Inside a robot's hollow base, a trunk of cables and hoses 64 mm thick rises along the turning axis and twists by 180° each way. Left alone it would swing into the machinery above. Please design a guide for it.

Heights count from the floor. Four posts end at 258 mm, on a 380 mm circle round the axis, each with an M8 thread in its top. A cast beam with the robot's stop starts at 289 mm, and its edge is 121 mm from the axis. An encoder's support stands further out.

The guide goes in from below with the floor plate, through a 604 mm opening. The trunk leans on it lightly but rubs with every turn, for years, and its sheaths must not wear through. The space is dry. 100 a year.

The trunk needs a smooth hole just below the beam. A flat ring does it: 420 mm outside, 220 mm inside and 12 mm thick.

The bore sets the job. At 110 mm from the axis it stops the trunk 11 mm before the beam's edge, yet it leaves 78 mm all round for the trunk to shift as it twists.

Acetal slides well on cable sheaths without grease and doesn't chafe them as a cut steel edge would. Both edges of the bore are rounded to a radius of 4 mm, because the trunk would rub on square ones with every turn until they cut into its sheaths. The forces are small, so 12 mm is stiff enough between the posts. Its top is at 270 mm, 19 below the beam.

The ring is milled from sheet with its four 9 mm holes, so it needs no tooling of its own. A standard rounding cutter does the bore's edges, the second one with the ring turned over. A laser would leave a melted, slanting edge in acetal this thick, and give off formaldehyde. The outer edge stands 20 mm past the hole centres, which leaves a sound rim.

CAD program (build123d, mm):

```python
"""Cable guide. z = 0 is its underside, which lies on the posts, 258 mm above the floor."""

import math
from collections import namedtuple
from build123d import *

LEAD = 1  # lead-in chamfers
PITCH = {3: 0.5, 4: 0.7, 5: 0.8, 6: 1, 8: 1.25, 10: 1.5, 12: 1.75, 16: 2, 24: 3}
CLEAR = {3: 3.4, 4: 4.5, 5: 5.5, 6: 6.6, 8: 9, 10: 11, 12: 13.5, 16: 17.5, 24: 25}
COUNTERBORE = {4: 8, 5: 10, 6: 11, 8: 14, 10: 18, 12: 20, 16: 26}
SINK_HEAD = 2.24  # ISO 10642 head, in thread diameters
GUIDE_RING = (110, 210, 12)
GUIDE_CIRCLE = 190
GUIDE_EDGE = 4  # rounds both edges of the bore, where the trunk rubs
UP = Plane.XY
CUT = Mode.SUBTRACT


def polar(radius, angles):
    return [(radius * math.cos(math.radians(a)), radius * math.sin(math.radians(a))) for a in angles]


def circle(radius, count):
    """A bolt circle that straddles the axes."""
    return polar(radius, [(k + 0.5) * 360 / count for k in range(count)])


def corners(x, y):
    return [(-x, -y), (x, -y), (x, y), (-x, y)]


def lead_length(lead):
    """Plain lead-ins have 45 degrees, those for seals 30."""
    return lead if lead == LEAD else round(lead / math.tan(math.radians(30)), 2)


def outline(points):
    """A sketch through points; a third number rounds that corner."""
    with BuildSketch(mode=Mode.PRIVATE) as sketch:
        flat = [p[:2] for p in points]
        clockwise = sum(a[0] * b[1] - a[1] * b[0] for a, b in zip(flat, flat[1:] + flat[:1])) < 0
        Polygon(*(flat[::-1] if clockwise else flat), align=None)
        for x, y, radius in (p for p in points if len(p) == 3):
            fillet(sketch.vertices().sort_by_distance((x, y, 0))[0], radius)
    return sketch.sketch


def oblong(length, width, radius=0, at=(0, 0)):
    return [(at[0] + x, at[1] + y, radius)[:3 if radius else 2] for x, y in corners(length / 2, width / 2)]


def revolved(profile, plane, at):
    """Revolves (radius, level) points about the plane's normal, at each spot."""
    with BuildPart(mode=Mode.PRIVATE) as feature:
        revolve(Plane.XZ * outline(profile), Axis.Z)
    return [plane.location * Pos(x, y) * feature.part for x, y in at]


def turned(profile, plane=UP, at=((0, 0),), mode=Mode.ADD):
    add(revolved(profile, plane, at), mode=mode)


def pad(points, start, end, plane=UP, mode=Mode.ADD, edge=0):
    """Extrudes an outline between two levels of a plane; edge rounds both rims."""
    with BuildPart(mode=Mode.PRIVATE) as feature:
        extrude(UP.offset(min(start, end)) * outline(points), abs(end - start))
        if edge:
            fillet(feature.edges().group_by(Axis.Z)[0] + feature.edges().group_by(Axis.Z)[-1], edge)
    add(plane.location * feature.part, mode=mode)


Flat = namedtuple("Flat", "name plane size top floor at")
Holes = namedtuple("Holes", "name kind plane points size top floor sink")  # kind: tap, tap through, plug, clear, countersunk or ream


def drilled(name, plane, points, size, top, floor, sink=0, kind="clear"):
    return Holes(name, kind, plane, points, size, top, floor, sink)


def hole_profile(holes):
    """(radius, depth) points of one hole. Threads are drawn at their major diameter."""
    size, depth = holes.size, abs(holes.floor - holes.top)
    if holes.kind in ("tap", "ream"):
        core, extra = ((size - PITCH[size]) / 2, 2 * PITCH[size]) if holes.kind == "tap" else (size / 2 - 0.1, 1)
        return [(size / 2, 0), (size / 2, depth), (core, depth), (core, depth + extra), (0, depth + extra + 0.6 * core)]
    if holes.kind in ("tap through", "plug"):
        return [(size / 2, 0), (size / 2, depth), (0, depth)]
    shank = CLEAR[size] / 2
    if holes.kind == "countersunk":
        return [(SINK_HEAD * size / 2, 0), (shank, SINK_HEAD * size / 2 - shank), (shank, depth), (0, depth)]
    mouth = [(COUNTERBORE[size] / 2, 0), (COUNTERBORE[size] / 2, holes.sink), (shank, holes.sink)] if holes.sink else [(shank, 0)]
    return [*mouth, (shank, depth), (0, depth)]


def machine(features):
    """Cuts faces, bores, spigots and holes into the piece that is being built."""
    holes = []
    for f in features:
        way = math.copysign(1, f.top - f.floor)
        if isinstance(f, Holes):
            holes += revolved([(0, f.top), *((r, f.top - way * depth) for r, depth in hole_profile(f))], f.plane, f.points)
        elif isinstance(f, Flat):
            pad(oblong(*f.size, 10, f.at), f.floor, f.top + way, f.plane, CUT)
        else:
            top = f.top + way * (f.kind in ("face", "step"))
            outer = [(f.outer, top - way * LEAD), (f.outer + LEAD, top)] if f.kind == "bore" else [(f.outer, top)]
            inner = [(f.inner - f.lead, top), (f.inner, top - way * lead_length(f.lead))] if f.kind == "spigot" else [(f.inner, top)]
            turned([(f.inner, f.floor), (f.outer, f.floor), *outer, *inner], f.plane, [f.at], CUT)
    if holes:
        add(holes, mode=CUT)


Plate = namedtuple("Plate", "size thick window holes")
GUIDE = Plate((GUIDE_RING[1],), GUIDE_RING[2], (GUIDE_RING[0],), [drilled("post screws", UP, circle(GUIDE_CIRCLE, 4), 8, GUIDE_RING[2], 0)])
plate = GUIDE

with BuildPart() as part:
    with BuildSketch():
        for size, mode in ((plate.size, Mode.ADD), (plate.window, CUT)):
            if size:
                (Circle if len(size) == 1 else RectangleRounded)(*size, mode=mode)
    extrude(amount=plate.thick)
    fillet([e for e in part.edges().filter_by(GeomType.CIRCLE) if e.radius < GUIDE_CIRCLE], GUIDE_EDGE)
    machine(plate.holes)

result = part.part
```
